A roof arch of round steel tube, 25 mm outside with a 2 mm wall, stands on a frame rail and carries a sensor mast. Each leg needs a foot that a screw can draw down; 200 feet a year.

- Above: the tube's square-cut end, on the same axis, joined permanently. The tube is cut to suit the foot.
- Below: the rail's top, flat over a width of 24 mm. An M8 screw comes up through it on the leg's axis and stands 10 mm proud.
- Load at each foot: 56 N m fore and aft when someone pulls the mast, and 125 N up or down.
- The leg must come off again for service.
- It sits under the roof, where some condensation forms.

A thin tube can't hold a thread, so the foot is a solid slug with one tapped hole. I saw it from 25 mm round bar in S235, which matches the tube's outside and welds to it readily.

The hole is M8, on the axis and 12.5 mm deep from the lower face, so the screw's 10 mm engage fully before it bottoms. Without it the foot would be a plain slug, which no screw can draw down.

At 30 mm high, the plug keeps 17.5 mm of solid steel between the end of the thread and the weld at its top. Weld heat therefore does little to the thread.

The 25 mm face covers the full width of the rail's flat. With about 15 kN of clamping force, the foot tips only at 15 kN × 12 mm = 180 N m, more than three times the load. Its edge may start to lift near 45 N m, so a hard pull on the mast can be felt as a slight give. It is powder coated together with the arch.

CAD program (CadQuery, mm):

```python
"""Core plug."""

import cadquery as cq

CORE_D = 25
PLUG_H = 30
SCREW_D = 8
SCREW_DEPTH = 12.5

result = (
    cq.Workplane("XY")
    .circle(CORE_D / 2)
    .extrude(PLUG_H)
    # M8, drawn at its nominal diameter, for the screw that comes up through the rail
    .cut(cq.Workplane("XY").circle(SCREW_D / 2).extrude(SCREW_DEPTH))
)
```
